- One phase's main conductor in a 12 kV ring main unit. It links three switches with a coupler at either end of the gas tank.
- Datum: x from the tank's middle, z from the conductor's own axis.
- Switch contacts, 30 mm wide, lie behind it at x = -294, 34 and 362. Each has M8 threads at z = ±10.
- The couplers' flat seats lie in front of it, with M8 threads at x = ±402, z = 0. Each seat ends in a step at x = ±416.
- Two insulating supports stand in front at x = -198 and 130. Their lugs are 20 mm thick, and M8 screws come through them from the front at z = 0.
- It carries 630 A, 25 kA for 1 s and 63 kA peak. The phases stand 115 mm apart front to back and see 75 kV impulse.
- It works in SF6, in kiosks at up to 40 °C.
- 1,800 a year.

Everything this conductor meets lies in one straight line, so it is a length of drawn copper bar, 40 × 8 mm, sawn to 828 mm and drilled. That ends it 2 mm short of each coupler's step.

- **Section:** about 317 mm² gives 630 / 317 = 2.0 A/mm². The support holes raise this to 2.5. Across a contact's two holes it is 3.7, but only over 9 mm.
- **On edge:** the 40 mm side stands upright. It gives the contacts a flat face and leaves 107 mm between neighbouring bars. Laid flat, the bars would leave 75 mm.
- **Fault force:** 0.87 × 0.2 × 63² / 115 = 6 N/mm, or 2 kN over the 328 mm between supports.
- **Holes:** eight are 9 mm clearance holes for the contacts and couplers. The two at the supports are tapped M8, because their screws come from the front and then need no nut behind.
- **Surface:** the bar's 2 mm rounded edges ease the electric field. Silver plating keeps the bolted joints' resistance low.

The part in FreeCAD (millimetres):

```python
"""Busbar."""

import FreeCAD as App
import Part
from FreeCAD import Vector

BAY_PITCH = 328
BAY_X = (-BAY_PITCH, 0, BAY_PITCH)
RING_X = BAY_X[:2]
CLEAR = {3: 3.4, 4: 4.5, 5: 5.5, 6: 6.6, 8: 9, 10: 11, 12: 13.5}  # clearance holes by thread
STAY_X = [x + 130 for x in RING_X]
SWITCH_U = 34
BUSBAR = (828, 40, 8)
BUS_SCREW_V, TANG_X = (-10, 10), 402


def discs(d, centres, thick):
    """Cylinders along y at (x, z), reaching thick to each side of y = 0."""
    return [Part.makeCylinder(d / 2, 2 * thick, Vector(x, -thick, z), Vector(0, 1, 0)) for x, z in centres]


SWITCH_X = [x + SWITCH_U for x in BAY_X]
BUSBAR_HOLES = [(x, v) for x in SWITCH_X for v in BUS_SCREW_V] + [(-TANG_X, 0), (TANG_X, 0)]

length, high, thick = BUSBAR
bar = Part.makeBox(length, thick, high, Vector(-length / 2, -thick / 2, -high / 2))
bar = bar.makeFillet(2, [e for e in bar.Edges if e.Length > length - 1])  # the four long edges
bar = bar.cut(discs(CLEAR[8], BUSBAR_HOLES, thick))
bar = bar.cut(discs(8, [(x, 0) for x in STAY_X], thick))  # M8 for the supports

result = bar
Part.show(result)
```
